A rubber pad of 200 × 88 × 10 mm grips a radiator core inside its end tray, whose recess is 109 mm high and 6 mm deep. The pad has a 26 mm hole in its middle and four 12 mm holes on 150 × 50 mm, through which the screws are reached. This part carries the pad on a flat jaw plate and must catch the tray's rim if the rubber slips. The jaw plate has four M5 threads on 150 × 50 mm. In their middle is a pin head, 22 mm wide and 4 mm high. Four lock holes for a 5 mm pin lie at ±32, +34 and ±34, −32 mm from it. The clamp presses with 495 N, and the weight to catch is 123 N. Worn pads are changed on site; 24 a year.

Rubber wears, so pad and carrier are bonded together and changed as one with four screws. The carrier is a channel folded from 2 mm 5052 sheet, 200 mm long like the pad and left uncoated.

It is 96 mm high outside. The 2 mm bends then leave exactly 88 mm of flat for the pad, and the recess keeps 6.5 mm free above and below.

The lips are 10.5 mm high, and the pad's face stands at 12 mm. The rubber therefore touches first, while each lip still reaches 4.5 mm into the 6 mm recess. If the core slips, its rim lands there: 123 N at 8.5 mm bends the lip with about 8 MPa.

A 24 mm hole clears the pin head, and four 7 mm holes keep the lock pin's tip from pushing on the sheet.

The model, in OpenSCAD:

```openscad
// Pad shoe. The rubber is bonded into it, and the two are changed as one.

$fn = 96;
eps = 0.01;

CLEAR_M5 = 5.5;  // clearance hole of an M5 screw
INDEX_AT = [34, 32];
INDEX_PIN = 5;
INDEX_HOLES = [
    for (s = [-1, 1], p = [[INDEX_AT[1], INDEX_AT[0]], [INDEX_AT[0], -INDEX_AT[1]]])
        [s * p[0], p[1]]
];
END_PAD_L = 200;

// pad and shoe enter the header tray, whose rim lands on a lip if friction fails
SHOE_H = 96;
SHOE_T = 2;
SHOE_LIP = 10.5;
SHOE_SCREWS = [150, 50];

function grid(dx, dy) = [for (i = [-1, 1], j = [-1, 1]) [i * dx / 2, j * dy / 2]];

module holes(points, d, depth) {
    for (p = points)
        translate([p[0], p[1], -eps])
            cylinder(d = d, h = depth + 2 * eps);
}

// Area between the lips, rounded at the bottom corners about the bend centres.
module trough(width, height, radius, bend) {
    hull() {
        for (s = [-1, 1])
            translate([s * (width / 2 - radius), bend])
                circle(r = radius);
        translate([-width / 2, bend])
            square([width, height - bend]);
    }
}

// Sheet of that width, folded up along both sides, with the inner bend radius given.
module folded(height, lip, thickness, radius, width) {
    bend = radius + thickness;
    rotate([90, 0, 90])
        linear_extrude(height = width, center = true)
            difference() {
                trough(height, lip, bend, bend);
                trough(height - 2 * thickness, lip + eps, radius, bend);
            }
}

SHOE_SCREW_AT = grid(SHOE_SCREWS[0], SHOE_SCREWS[1]);

module shoe() {
    difference() {
        folded(SHOE_H, SHOE_LIP, SHOE_T, SHOE_T, END_PAD_L);
        holes([[0, 0]], 24, SHOE_T);
        holes(INDEX_HOLES, INDEX_PIN + 2, SHOE_T);
        holes(SHOE_SCREW_AT, CLEAR_M5, SHOE_T);
    }
}

shoe();
```
